Where a robot's base meets its round tower, a thin plastic base shell and a two-piece tower sleeve must both be held, one such part at each side. Datum: tower axis and top of the shell's lip; angles from the sideways direction.

- The lip is 3 mm thick, flat, and begins at radius 130 mm. Under it stand pillars with M5 threads at radius 139.5 mm, ±35°.
- The sleeve's inside radius is 150 mm at the lip and 148.4 mm at 22 mm above it. Its halves meet at 0°.
- M3 screws come in through the sleeve at ±10°, 14 mm above the lip, one for each half.
- Cables fill the space inside radius 130 mm.
- The sleeve comes off often for service.
- Loads are those of hands on the covers.
- 40 a year.

One curved angle can do both jobs: its foot clamps the lip on the pillars, and its upright holds the sleeve. It follows a tapered cone and carries slanted bosses, which a printer makes as easily as a flat bracket, so I sinter it in PA12. The covers hide it and it needs no paint.

The foot is 4 mm thick, from radius 131 mm out to the sleeve, and spreads the M5 screws' pressure over the thin lip. It spans ±40°, so there is material beyond both screws at ±35°.

The upright follows the sleeve's inside up to 22 mm and is 2.5 mm thick at its top edge. At ±10° it has bosses 10 mm across, with 4 mm pockets for brass M3 inserts, because threads cut in nylon would wear with frequent service. The pockets are 7 mm deep, for 5 mm inserts.

CAD program (build123d, mm):

```python
"""Sleeve lug. Clamps the base shell's lip on two pillars, and holds both halves of the sleeve. The z axis is the tower's, and z = 0 is the ground, 312 below the top of the lip; x points sideways and -y straight ahead."""

import math
from typing import NamedTuple
from build123d import *

GLAND_D = 12
PLATE = 5
DECK_Z = 222
DECK_TOP = DECK_Z + PLATE
DOWEL_D = 4
WALL = 3
SHOULDER_Z = 312
SHOULDER_R = 155
LIP_R = 130
SLEEVE_TOP, SLEEVE_R0, SLEEVE_R1 = 628, 153, 130
SEAM_ANGLE = 10
LUG_SCREW_Z = 326
SLEEVE_SCREW_Z = 616
LUG_T, LUG_ANGLE, SHELL_PILLAR_R = 4, 35, 139.5
PITCH = {3: 0.5, 4: 0.7, 5: 0.8, 6: 1, 8: 1.25, GLAND_D: 1.5}
CLEAR = {3: 3.4, 4: 4.5, 5: 5.5, 6: 6.6, 8: 9}
Z = Vector(0, 0, 1)
SIDES = (1, -1)
TOP = (Align.CENTER, Align.CENTER, Align.MAX)


class Bore(NamedTuple):
    """A hole: its mouth, the way it runs, diameter and depth. kind: "plain", "drilled" (too close for the laser), "ream" (through), "pin" (reamed 1.5 and drilled 2 deeper than its dowel goes), "tap" (through) or "blind" (tapped, drilled three pitches deeper)."""

    at: tuple
    along: Vector
    d: float
    depth: float
    kind: str = "plain"
    sink: float = 0

    @property
    def mouth(self):
        """Where a screw's head bears, with its shank in the hole."""
        return Plane(self.at, z_dir=-self.along).location


def polar(r, angle, z=0.0):
    return r * math.cos(math.radians(angle)), r * math.sin(math.radians(angle)), z


def bearing_of(r, angle, z=0.0):
    """A point at an angle from straight ahead."""
    return polar(r, angle - 90, z)


def clearance(points, along, size, depth, sunk=False):
    return [Bore(p, along, CLEAR[size], depth, sink=2.24 * size * sunk) for p in points]


def at_level(points, z):
    return [(p[0], p[1], z) for p in points]


def drill(holes):
    """Cuts the holes in the piece that is being built."""
    for hole in holes:
        with Locations(hole.mouth):
            Cylinder(hole.d / 2, hole.depth, align=TOP, mode=Mode.SUBTRACT)
            if hole.kind == "blind":
                Cylinder((hole.d - PITCH[hole.d]) / 2, hole.depth + 3 * PITCH[hole.d], align=TOP, mode=Mode.SUBTRACT)
            if hole.kind == "pin":
                Cylinder(hole.d / 2, hole.depth + 1.5, align=TOP, mode=Mode.SUBTRACT)
                Cylinder((DOWEL_D - 0.2) / 2, hole.depth + 2, align=TOP, mode=Mode.SUBTRACT)
                with Locations((0, 0, -hole.depth - 2)):
                    Cone(0, (DOWEL_D - 0.2) / 2, 0.3 * (DOWEL_D - 0.2), align=TOP, mode=Mode.SUBTRACT)
            if hole.sink:
                Cone(hole.d / 2, hole.sink / 2, (hole.sink - hole.d) / 2, align=TOP, mode=Mode.SUBTRACT)


def turned(*corners):
    """The half section of a round piece, from corners (diameter, z) or (diameter, z, chamfer)."""
    with BuildSketch(Plane.XZ) as half:
        with BuildLine():
            Polyline([(c[0] / 2, c[1]) for c in corners], close=True)
        make_face()
        for d, z, size in (c for c in corners if len(c) > 2):
            chamfer(half.vertices().sort_by_distance((d / 2, z))[0], size)
    return half.sketch


def sleeve_r(z):
    return SLEEVE_R0 + (SLEEVE_R1 - SLEEVE_R0) * (z - SHOULDER_Z) / (SLEEVE_TOP - SHOULDER_Z)


def seam_holes(r, z, taper=0.0):
    """The four cover screws at one height, two beside each side seam; the front ones come first."""
    angles = (90 - SEAM_ANGLE, SEAM_ANGLE - 90, 90 + SEAM_ANGLE, -90 - SEAM_ANGLE)
    return [Bore(bearing_of(r, a, z), -Vector(bearing_of(1, a, taper)).normalized(), CLEAR[3], WALL + 1) for a in angles]


def insert_holes(holes):
    """Pockets for M3 heat-set inserts behind the cover's holes."""
    return [Bore(tuple(Vector(h.at) + h.along * WALL), h.along, 4, 7) for h in holes]


SLEEVE_TAPER = (SLEEVE_R0 - SLEEVE_R1) / (SLEEVE_TOP - SHOULDER_Z)
SHELL_PILLARS = [bearing_of(SHELL_PILLAR_R, side * 90 + way * LUG_ANGLE, DECK_TOP) for side in SIDES for way in SIDES]
LUG_HOLES = clearance(at_level(SHELL_PILLARS[:2], SHOULDER_Z + LUG_T), -Z, 5, LUG_T)
SLEEVE_HOLES = [seam_holes(sleeve_r(z), z, SLEEVE_TAPER) for z in (LUG_SCREW_Z, SLEEVE_SCREW_Z)]


def insert_bosses(holes):
    """Bosses behind a rim for its heat-set inserts."""
    with BuildPart() as bosses:
        with Locations([h.mouth * Pos(0, 0, -0.5) for h in insert_holes(holes)]):
            Cylinder(5, 8.5, align=TOP)
    return bosses.part


top = LUG_SCREW_Z + 8
inside = [2 * (sleeve_r(z) - WALL) for z in (SHOULDER_Z, top)]
holes = SLEEVE_HOLES[0][::2]
with BuildPart() as lug:
    revolve(turned((2 * LIP_R + 2, SHOULDER_Z), (inside[0], SHOULDER_Z), (inside[1], top), (inside[1] - 5, top), (inside[1] - 5, SHOULDER_Z + LUG_T), (2 * LIP_R + 2, SHOULDER_Z + LUG_T)), Axis.Z)
    with BuildSketch():
        Polygon((0, 0), polar(2 * SHOULDER_R, -LUG_ANGLE - 5), polar(2 * SHOULDER_R, LUG_ANGLE + 5), align=None)
    extrude(amount=top, mode=Mode.INTERSECT)
    add(insert_bosses(holes))
    drill(LUG_HOLES + insert_holes(holes))

result = lug.part
```
